Joins two folding blades to a drone's motor. Datum: the motor's top seat on the rotor axis, z up.

- Motor seat: flat to radius 10, with a 4 mm pilot 3 mm high and M3 threads at y = ±6. Outside radius 11 the motor's top lies at least 2 mm lower.
- Blade pivots at x = ±16: shoulder screws, 5 mm shoulder 12 long, then 5 mm of M4 thread. Each shoulder must seat solid.
- Washers, blade root, spring and a tie plate take up 10.2 mm of each shoulder above this piece. The lower washers are 12 mm across.
- Each blade pulls 700 N outward at 7,200 rpm; the tie plate shares it.
- Lift 28 N, torque up to 0.7 N m.
- It must run true for balance. 240 a year.

Of the 12 mm shoulder, 10.2 is taken, so 1.8 mm sinks into 5.03 mm seats, milled with a flat floor because a reamer's tapered tip would keep the shoulder off it. If one seat took the whole 700 N, it would bear 700 / (5 × 1.8) = 78 MPa on average, which suits 7075-T6.

The body is 5 mm thick. That would leave only 3.2 mm of M4 thread under the seat. The motor's top drops away outside radius 11, so each end reaches down 1.9 mm beyond radius 11.5. The thread is then 5.1 mm long, enough for the whole screw.

In plan it is a bar 14 mm wide with round ends about the pivots, swelling to 22 mm round the motor screws. The outline, seats and holes are milled in one set-up, which keeps the pivots true to the 4.03 mm pilot bore. The underside follows in a second.

The part in CadQuery (millimetres):

```python
"""Propeller hub."""

import cadquery as cq

CLEAR = {2: 2.2, 2.5: 2.9, 3: 3.4, 4: 4.5}
LEAD_IN = 0.4
PIVOT_PLAY = 0.03
SEAT_PITCH = 12
PILOT_D = 4
HUB_T = 5
HUB_D = 22
HUB_END_R = 7
BLADE_X = 16
SHIM_T = 0.5
COVER_T = 2.5
ROOT_T = 6
BLADE_PIN = 5
BLADE_PIN_L = 12
BLADE_SCREW = 4
WAVE_GAP = 0.7  # a light wave spring under the cover presses with 40 N: 30 N mm of friction hold a folded blade, whose weight turns it with 10
COVER_Z = HUB_T + ROOT_T + 2 * SHIM_T + WAVE_GAP
BLADE_PIN_SUNK = HUB_T + BLADE_PIN_L - COVER_Z - COVER_T
HUB_FOOT, HUB_RELIEF = 1.9, 23  # its ends reach down beside the motor's seat, for a full thread

pivots = [(s * BLADE_X, 0) for s in (1, -1)]
hub = (
    cq.Workplane("XY", origin=(0, 0, -HUB_FOOT))
    .slot2D(2 * BLADE_X + 2 * HUB_END_R, 2 * HUB_END_R)
    .extrude(HUB_FOOT + HUB_T)
    .moveTo(0, 0)
    .circle(HUB_D / 2)
    .extrude(HUB_FOOT + HUB_T)
    .edges("|Z")
    .filter(lambda e: abs(e.Center().x) < HUB_D / 2)
    .fillet(3.5)
)
relief = cq.Workplane("XY", origin=(0, 0, -HUB_FOOT)).box(
    HUB_RELIEF, 2 * HUB_D, HUB_FOOT, centered=(True, True, False)
)
hub = (
    hub.cut(relief)
    .faces(">Z")
    .workplane(origin=(0, 0, HUB_T))
    .hole(PILOT_D + PIVOT_PLAY)
    .pushPoints([(0, -SEAT_PITCH / 2), (0, SEAT_PITCH / 2)])
    .hole(CLEAR[3])
    .pushPoints(pivots)
    .cboreHole(BLADE_SCREW, BLADE_PIN + PIVOT_PLAY, BLADE_PIN_SUNK)
    .edges(cq.selectors.NearestToPointSelector((0, 0, 0)))
    .chamfer(LEAD_IN)
)

result = hub
```
